This piece caps the robot's moving mast, and two air cylinders raise the mast by it. Take zero on the lift screw's axis, level with the uprights' top ends; y runs to the rear.

- Uprights: 30 x 30 mm, at x = +-42, y = 19, each with an M8 thread in its end.
- Cylinder rods: at x = +-74, y = 2. Each pushes up with 188 N through a 16 mm collar whose face is at z = 30. A 10 mm spigot, 6.2 mm long, a 16 mm washer and an M8 nut follow. The rods must float 0.75 mm each way so that they never steer the mast.
- Screw: its 10 mm journal runs in a 10 x 22 x 6 mm bearing, flush at z = 0. Its 8 mm end goes on up to z = 28 into a hollow motor, 48 mm in diameter but only 44 mm over its lowest 12 mm, with four M3 on a 35 mm circle.
- Sensor: M12 x 1, upright, at x = 19, y = 21. It screws into the plate and ends at z = 16, beside the motor's 44 mm part.

Two a year.

The rods push 30 mm higher and 32 mm further out than the uprights they lift. The plate therefore has a 12 mm middle and two ears that rise to 36 mm. At two a year it is milled from 6061: first the outline on edge, then the bearing seat and most holes from below.

Under each ear a 19 mm pocket stops 6 mm short of the top, which puts the collar's seat at z = 30. The 11.5 mm hole above gives the 10 mm spigot its 0.75 mm of float, and the 6.2 mm spigot keeps the nut from clamping the ear.

The ears start 32 mm from the middle, which leaves room for the 48 mm motor between them. Seats of 15 mm cut down into the ears let the M8 heads reach the 12 mm level over the uprights. The bearing seat is bored from below, with a 0.4 mm lead-in for pressing.

The part in CadQuery (millimetres):

```python
"""Top plate. About the screw's axis."""

import cadquery as cq

CLEAR = {2: 2.4, 2.5: 2.9, 3: 3.4, 4: 4.5, 5: 5.5, 6: 6.6, 8: 9}  # ISO 273 medium
BEARINGS = {"688": (8, 16, 5), "6802": (15, 24, 5), "6803": (17, 26, 5), "6900": (10, 22, 6), "6903": (17, 30, 7), "6001": (12, 28, 8)}
SEATS = {size: outside - 0.01 for size, (_, outside, _) in BEARINGS.items()}  # N7
LEAD_IN = 0.4
PROFILE = 30
UPRIGHT_X = 42
UPRIGHT_Y = -127
MAST_X = UPRIGHT_X + PROFILE / 2
CYLINDER_X = 74
CYLINDER_Y = -144
ROD_END_D = 16
ROD_SPIGOT = 10
ROD_FLOAT = 0.75
EAR_T = 6
ROD_END_WAY = ROD_SPIGOT + 2 * ROD_FLOAT
ROD_END_SEAT = ROD_END_D + 4 * ROD_FLOAT
SCREW_Y = -146
TOP_T, TOP_Y, EAR_X, EAR_H = 12, (-172, -116), (32, 48, 83), 36
LIFT_MOTOR_PCD, SENSOR_AT, SENSOR_D, HEAD_SEAT_D = 35, (19, -125), 12, 15
SIDES = (1, -1)


def both_sides(corners):
    """The right half of an outline, completed by its mirror image."""
    return [*corners, *[(-x, z) for x, z in reversed(corners)]]


UPRIGHTS = [(side * UPRIGHT_X, UPRIGHT_Y - SCREW_Y) for side in SIDES]
CYLINDERS = [(side * CYLINDER_X, CYLINDER_Y - SCREW_Y) for side in SIDES]
BOTTOM = cq.Workplane("XY")

plate = (
    cq.Workplane("XZ", origin=(0, TOP_Y[0] - SCREW_Y, 0))
    .polyline(both_sides([(MAST_X, 0), (EAR_X[2], EAR_H - 6), (EAR_X[2], EAR_H), (EAR_X[1], EAR_H), (EAR_X[0], TOP_T)]))
    .close()
    .extrude(TOP_Y[0] - TOP_Y[1])
    .edges("|Y")
    .edges(cq.selectors.BoxSelector((-EAR_X[0] - 1, -50, TOP_T - 1), (EAR_X[0] + 1, 50, TOP_T + 1)))
    .fillet(7)
)

# A bore with a lead-in.
plate = (
    plate.copyWorkplane(BOTTOM)
    .circle(SEATS["6900"] / 2)
    .cutBlind(BEARINGS["6900"][2] + 1)
    .faces("<Z")
    .edges("%CIRCLE")
    .chamfer(LEAD_IN)
)

plate = plate.copyWorkplane(BOTTOM).circle(16 / 2).cutBlind(TOP_T)
plate = plate.copyWorkplane(BOTTOM).polarArray(LIFT_MOTOR_PCD / 2, 45, 360, 4).circle(CLEAR[3] / 2).cutBlind(TOP_T)
plate = plate.copyWorkplane(BOTTOM).center(SENSOR_AT[0], SENSOR_AT[1] - SCREW_Y).circle(SENSOR_D / 2).cutBlind(TOP_T)
plate = plate.copyWorkplane(BOTTOM).pushPoints(UPRIGHTS).circle(CLEAR[8] / 2).cutBlind(TOP_T)
plate = plate.copyWorkplane(BOTTOM.workplane(offset=TOP_T)).pushPoints(UPRIGHTS).circle(HEAD_SEAT_D / 2).cutBlind(EAR_H)
plate = plate.copyWorkplane(BOTTOM).pushPoints(CYLINDERS).circle(ROD_END_WAY / 2).cutBlind(EAR_H)
plate = plate.copyWorkplane(BOTTOM).pushPoints(CYLINDERS).circle(ROD_END_SEAT / 2).cutBlind(EAR_H - EAR_T)

result = plate
```
